Design the ring that makes the gas-tight seal between a 6 mm stainless tube and a vacuum fitting. It is squeezed once and stays on the tube.

All positions are from the fitting's mouth, outward positive, with the nut finger-tight:
- Fitting: a cone at 20° to the axis, 8.0 mm wide at the mouth, narrowing to 6.1 mm.
- Tube: 6.0 mm outside, annealed; it must slide through freely.
- Back ferrule: a hard ring with a 6.8 mm nose at +2.4 mm, tapering at 40° to the axis. It pushes with up to 9 kN and must be wedged inward. Its collar starts at +3.9 mm, and needs at least 0.9 mm of free travel.
- Nut: clear bore of 9.7 mm all round.

It sees 1e-9 mbar, dry gases and -196 to 300 °C. Yearly need: 2,000.

To seal, this ring has to yield against both cone and tube, so it is soft 316, which also stands the bake-out.

Its outside tapers at 15°, less than the fitting's 20°, so the tip touches first and closes on the tube. The nose is 6.6 mm across over a 6.1 mm bore. That leaves a 0.25 mm flat land instead of a feather edge, which would be hard to turn cleanly. The tip moves in 0.69 mm before the ring fills the mouth, and by then it has necked the tube by 0.2 mm a side.

At the rear a 45° seat, 7.8 mm wide, takes the back ferrule's 40° nose and turns it inward. The ring is 4.8 mm long, which leaves 1.0 mm to the back ferrule's collar.

Seat, bore and cone are turned in one chucking, so the sealing faces share one axis. The ring is parted off at the nose.

The model, in OpenSCAD:

```openscad
// Front ferrule. Nose on z = 0. It seals on the body's cone and on the tube.

$fn = 96;

tube_bore = 6.1;
front_d = 9;
front_nose_d = 6.6;
front_l = 4.8;
front_angle = 15;
seat_d = 7.8;  // takes the back ferrule's nose
seat_angle = 45;
front_cone_l = run(front_nose_d, front_d, front_angle);
seat_l = run(tube_bore, seat_d, seat_angle);

// Length of a cone from diameter d1 to d2, its side at this angle to the axis.
function run(d1, d2, angle) = abs(d2 - d1) / 2 / tan(angle);

// Sketch points of a turned outline, from [diameter, z] pairs.
function half_section(points) = [for (p = points) [p[0] / 2, p[1]]];

module ferrule() {
    rotate_extrude()
        polygon(half_section([
            [tube_bore, 0],
            [front_nose_d, 0],
            [front_d, front_cone_l],
            [front_d, front_l],
            [seat_d, front_l],
            [tube_bore, front_l - seat_l]
        ]));
}

ferrule();
```
